We need a hinged lid for an outdoor socket. It shuts by itself, keeps splashes out, and is lifted with one finger at the edge opposite the hinge. Measure from the front of the socket's flange, on the socket's axis, with the hinge at the top.

- Seal: a soft round lip, radius 19.8 to 21.6, its top at +14.2. The lid should press 0.15 mm into it.
- Hinge: a 4 mm steel pin, 30.7 mm above the axis at +8.3, across a notch 20.2 mm wide whose floor is at +3.7. The lid must stop on that floor at 100 degrees.
- Spring: coiled round the pin, 6.4 mm across and 15 long. Its front leg pushes the lid shut at 24.8 mm above the axis.

Somebody will lean on the open lid: allow 20 N at its far edge. It works from -25 to +40 °C, and the face needs room for markings. 100,000 a year.

Leaning on the open lid is the hard case. The thumb tab is 57 mm from the pin, while the heel that stops the lid on the notch's floor has a lever of only 4.5 mm. So 20 N becomes 20 x 57 / 4.5 = 250 N. The heel spreads it over the arm's full 19.6 mm. The spring's pocket splits the hinge end into two ears of 2 mm, which bear on the pin at 250 / (2 x 2 x 4) = 16 MPa.

PA6 V0 stands knocks; the heel is to be tested. Injection moulding forms arm, pocket and seat in one piece.

A flat seat at +14.05 gives the lip its 0.15 mm. Outside the lip the rim hangs down to +11.4, and inside it a ring dips 1.4 mm below the seat, so splashes have no straight way in. Only toward the thumb tab does the rim rise, to let a finger under. The tab stands out 1.6 mm. A panel 24 x 16 mm, sunk 0.4, takes the markings.

The part in FreeCAD (millimetres):

```python
"""Lid. Drawn shut."""

import math

import FreeCAD as App
import Part
from FreeCAD import Vector

DRAFT = 0.6
FLANGE = 50
LIP_IN = 19.8
LIP_TOP = 14.2
LID_SEAT = LIP_TOP - 0.15  # the lip yields by more than the hinge's play
BLOCK_W = 24
LID_R = 24.5
LID_RIM = 11.4
LID_EDGE = 16.6
LID_CROWN = 18
THUMB_W, THUMB_L, THUMB_OUT, THUMB_T, SCOOP_FROM = 18, 5, 1.6, 2.7, -17.5
PANEL_W, PANEL_L, PANEL_DEEP = 24, 16, 0.4
ARM_W = 19.6
HINGE_Y = 30.7
HINGE_Z = 8.3
HINGE_D = 4
KNUCKLE_R = 3.8
POCKET_W, POCKET_END = 15.4, 24.8
HEEL = (HINGE_Y + KNUCKLE_R - 0.05, HINGE_Z + 5.2)


def polygon(points):
    """A closed wire through the points."""
    return Part.makePolygon(points + points[:1])


def turned(*profile):
    """A profile of (r, z) revolved about z."""
    face = Part.Face(polygon([Vector(r, 0, z) for r, z in profile]))
    return face.revolve(Vector(0, 0, 0), Vector(0, 0, 1), 360)


def crosswise(*profile, half):
    """A profile of (y, z) extruded by half to either side."""
    face = Part.Face(polygon([Vector(-half, y, z) for y, z in profile]))
    return face.extrude(Vector(2 * half, 0, 0))


def rounded(centres, radius):
    """The outline around the corner centres, given counterclockwise."""
    up = Vector(0, 0, 1)
    edges = []
    for i, c in enumerate(centres):
        following = centres[(i + 1) % len(centres)]
        n1 = (c - centres[i - 1]).cross(up).normalize()
        n2 = (following - c).cross(up).normalize()
        middle = (n1 + n2).normalize()
        edges.append(Part.Arc(c + n1 * radius, c + middle * radius, c + n2 * radius).toShape())
        edges.append(Part.makeLine(c + n2 * radius, following + n2 * radius))
    return Part.Wire(edges)


def lid_disc(drop=0):
    """The domed disc, or one whose face lies so much lower."""
    r = LID_R - 0.15
    crown, edge = LID_CROWN - drop, LID_EDGE - drop
    sag = crown - edge
    dome_r = (r**2 + sag**2) / (2 * sag)
    dome_centre = Vector(0, 0, crown - dome_r)
    top, corner, rim = Vector(0, 0, crown), Vector(r, 0, edge), Vector(LID_R, 0, LID_RIM)

    # the rounding touches the dome and the side
    round_r = 0.9
    down = (rim - corner).normalize()
    outward = Vector(-down.z, 0, down.x)
    start = corner - outward * round_r - dome_centre
    along = start.dot(down)
    t = -along - math.sqrt(along**2 - start.dot(start) + (dome_r - round_r) ** 2)
    round_centre = dome_centre + start + down * t
    upward = (round_centre - dome_centre).normalize()
    dome_end = round_centre + upward * round_r
    side_start = round_centre + outward * round_r
    dome_middle = dome_centre + (Vector(0, 0, 1) + upward).normalize() * dome_r
    round_middle = round_centre + (upward + outward).normalize() * round_r

    section = Part.Wire([
        Part.Arc(top, dome_middle, dome_end).toShape(),
        Part.Arc(dome_end, round_middle, side_start).toShape(),
        Part.makeLine(side_start, rim),
        Part.makeLine(rim, Vector(0, 0, LID_RIM)),
        Part.makeLine(Vector(0, 0, LID_RIM), top),
    ])
    return Part.Face(section).revolve(Vector(0, 0, 0), Vector(0, 0, 1), 360)


def thumb_scoop():
    """The rim rises toward the thumb tab, so that a finger gets under it."""
    scoop = crosswise((0, 0), (0, LID_RIM), (SCOOP_FROM, LID_RIM), (1.6 - LID_R, LID_EDGE - THUMB_T), (-FLANGE, LID_EDGE - THUMB_T), (-FLANGE, 0), half=FLANGE)
    bend = [e for e in scoop.Edges if e.CenterOfMass.distanceToPoint(Vector(0, SCOOP_FROM, LID_RIM)) < 0.01]
    return scoop.makeFillet(20, bend)


def thumb_tab():
    """The drafted tab with rounded corners."""
    z = LID_EDGE - THUMB_T
    height = THUMB_T + 0.1
    outer = -LID_R - THUMB_OUT
    slant = math.radians(65)
    wide = THUMB_W / 2 - 1 / math.tan(slant) - 1 / math.sin(slant)
    narrow = THUMB_W / 2 - (THUMB_L - 1) / math.tan(slant) - 1 / math.sin(slant)
    centres = [
        Vector(-narrow, outer + 1, z),
        Vector(narrow, outer + 1, z),
        Vector(wide, outer + THUMB_L - 1, z),
        Vector(-wide, outer + THUMB_L - 1, z),
    ]
    bottom = rounded(centres, 1)
    top = rounded([c + Vector(0, 0, height) for c in centres], 1 - height * math.tan(math.radians(1.5)))
    tab = Part.makeLoft([bottom, top], True, True)
    return tab.makeFillet(0.6, [e for e in tab.Edges if abs(e.CenterOfMass.z - z - height) < 0.01])


def hinge_arm():
    """The arm, narrower above and below the rim."""
    knuckle_r = KNUCKLE_R - 0.1
    front = Vector(-ARM_W, HINGE_Y - knuckle_r, HINGE_Z)
    back = Vector(-ARM_W, HINGE_Y + knuckle_r, HINGE_Z)
    outline = Part.makePolygon([
        back,
        Vector(-ARM_W, *HEEL),
        Vector(-ARM_W, LID_R + 0.3, LID_EDGE - 0.05),
        Vector(-ARM_W, 20, LID_EDGE + 0.05),
        Vector(-ARM_W, 20, LID_RIM),
        Vector(-ARM_W, LID_R, LID_RIM),
        front,
    ])
    knuckle = Part.Arc(front, Vector(-ARM_W, HINGE_Y, HINGE_Z - knuckle_r), back).toShape()
    side = Part.Face(Part.Wire(outline.Edges + [knuckle])).extrude(Vector(2 * ARM_W, 0, 0))

    w = ARM_W / 2
    end_w = w - 10 * math.tan(math.radians(DRAFT))
    drafted = Part.Face(polygon([
        Vector(-end_w, 0, LID_RIM - 10),
        Vector(end_w, 0, LID_RIM - 10),
        Vector(w, 0, LID_RIM),
        Vector(end_w, 0, LID_RIM + 10),
        Vector(-end_w, 0, LID_RIM + 10),
        Vector(-w, 0, LID_RIM),
    ])).extrude(Vector(0, FLANGE, 0))
    return side.common(drafted)


def spring_pocket():
    """The drafted pocket under its sloping roof."""
    sections = []
    for z in (0, LID_EDGE):
        inset = z * math.tan(math.radians(DRAFT))
        x = (POCKET_W + 0.3) / 2 - inset
        y1 = POCKET_END - 0.15 + inset
        y2 = POCKET_END - 0.15 + 15 - inset
        sections.append(polygon([Vector(-x, y1, z), Vector(x, y1, z), Vector(x, y2, z), Vector(-x, y2, z)]))
    block = Part.makeLoft(sections, True, True)
    return block.common(crosswise((LID_R, 0), (HEEL[0] + 1, 0), (HEEL[0] + 1, HEEL[1] - 2), (LID_R, LID_EDGE - 1.5), half=ARM_W))


lid = lid_disc().fuse(thumb_tab()).removeSplitter()
lid = lid.cut(thumb_scoop())

# marking panel
px, py = PANEL_W / 2 - 0.6, PANEL_L / 2 - 0.6
panel = rounded([Vector(-px, -py, LID_EDGE), Vector(px, -py, LID_EDGE), Vector(px, py, LID_EDGE), Vector(-px, py, LID_EDGE)], 0.6)
panel = Part.Face(panel).extrude(Vector(0, 0, 2))
lid = lid.cut(panel.cut(lid_disc(PANEL_DEEP)))

# arm; its heel stops on the floor of the notch
lid = lid.fuse(hinge_arm()).removeSplitter()

# pocket for the spring
lid = lid.cut(spring_pocket())

# Hollow inside: a flat seat for the soft lip, between the rim and a ring that dips inside the lip
lid = lid.cut(turned((0, LID_RIM), (LID_R - 1.8, LID_RIM), (LID_R - 1.9, LID_SEAT), (LIP_IN - 2, LID_SEAT), (PANEL_W / 2, LIP_TOP + 0.7), (0, LIP_TOP + 1)))
lid = lid.fuse(turned((LIP_IN - 2, LID_SEAT), (LIP_IN - 0.8, LID_SEAT), (LIP_IN - 1, LID_SEAT - 1.4), (LIP_IN - 1.9, LID_SEAT - 1.4))).removeSplitter()
lid = lid.cut(Part.makeCylinder(HINGE_D / 2 + 0.1, BLOCK_W, Vector(-BLOCK_W / 2, HINGE_Y, HINGE_Z), Vector(1, 0, 0)))

result = lid.removeSplitter()
Part.show(result)
```
